- Takes charging current from a station's sprung finger on the outside of a robot's plastic wall to a soldered lead on the inside.
- Datum: the wall's upper rim. The wall is 2.1 mm thick there and 2.4 mm at 13 mm below.
- The rim has a notch 10.2 mm wide and 0.6 mm deep; the upper housing closes down on the rim.
- The finger touches the outside anywhere from 2 to 12 mm below the rim.
- Inside, a lead of 1.4 mm leaves about 6 mm below the rim.
- 20 V, up to 2 A; wiped at every docking, in damp air.
- Two per robot: 200,000 a year.

At 200,000 a year, a strip of C260 brass 0.4 mm thick, blanked, pierced and bent into a U, is the cheapest way over the wall. It is then plated against damp and wear.

The U hangs on the rim. Its inside gap is 2.5 mm, which clears the wall's thickest place, 2.4 mm. The bridge lies in the 0.6 mm notch, and the upper housing keeps it there, so it needs no screw. At 10 mm wide it cannot wander in the 10.2 mm notch.

The outer leg is 13 mm long, to cover the finger's whole range. The inner leg needs only to hold the lead, so it stops at 8 mm, with a 1.5 mm hole to solder it in.

Current is no problem: about 20 mm of brass with a section of 10 × 0.4 mm has 0.3 mΩ, or roughly 1 mW at 2 A. The inside bend radius equals the thickness, which soft brass takes without cracking.

The model, in build123d:

```python
"""Charging contact."""

from functools import cache
from build123d import *

DRAFT = 0.6
CONTACT_W = 10
CONTACT_T = 0.4
CONTACT_GAP, CONTACT_LEGS = 2.5, (13, 8)  # a contact straddles the rear wall, and its outer leg meets the station's spring


def circles(d, *centres):
    with BuildSketch() as s:
        with Locations(*(centres or [(0, 0)])):
            Circle(d / 2)
    return s.sketch


def outline(corners, r=0):
    """A polygon; a corner is (x, y), rounded by r, or (x, y, its own radius)."""
    if sum(p[0] * q[1] - q[0] * p[1] for p, q in zip(corners, corners[1:] + corners[:1])) < 0:
        corners = corners[::-1]
    with BuildSketch() as s:
        Polygon(*[c[:2] for c in corners], align=None)
        for c in corners:
            if radius := c[2] if len(c) > 2 else r:
                fillet(s.vertices().sort_by_distance((*c[:2], 0))[0], radius)
    return s.sketch


def drafted(shape, z0, z1, lean=DRAFT, on=Plane.XY):
    """The sketch extruded from z0 to z1 over a plane; it narrows by lean on its way."""
    way, solids = on.z_dir * (1 if z1 > z0 else -1), []
    for face in shape.faces():
        with BuildPart() as p:
            extrude(on.offset(z0).location * face, abs(z1 - z0), dir=way, clean=False)
            if lean:
                draft([f for f in p.faces() if abs(f.normal_at().dot(way)) < 0.5], Plane(on.offset(z0).origin, z_dir=way), lean)
        solids += p.solids()
    return solids


def pad(shape, z0, z1, lean=DRAFT, on=Plane.XY):
    add(drafted(shape, z0, z1, lean, on))


def bore(d, z0, z1, *centres, on=Plane.XY):
    cut(holes(d, z0, z1, *centres, on=on))


def holes(d, z0, z1, *centres, on=Plane.XY):
    return drafted(circles(d, *centres), z0, z1, 0, on)


def cut(*features):
    add([solid for feature in features for solid in feature], mode=Mode.SUBTRACT)


ACROSS = Plane.YZ  # a sketch's x is y, its y is z, and it is extruded along x
LENGTHWISE = Plane.XZ  # a sketch's x is x, its y is z, and it is extruded toward -y, the wall's outside


@cache
def make_contact():
    half, t, (outer, inner) = CONTACT_GAP / 2, CONTACT_T, CONTACT_LEGS
    with BuildPart() as contact:
        pad(outline([(-half - t, -outer), (-half, -outer), (-half, -t, t), (half, -t, t), (half, -inner), (half + t, -inner), (half + t, 0, 2 * t), (-half - t, 0, 2 * t)]), -CONTACT_W / 2, CONTACT_W / 2, 0, ACROSS)
        bore(1.5, -half, -half - t, (0, 2.2 - inner), on=LENGTHWISE)  # for its lead
    return contact.part


result = make_contact()
```
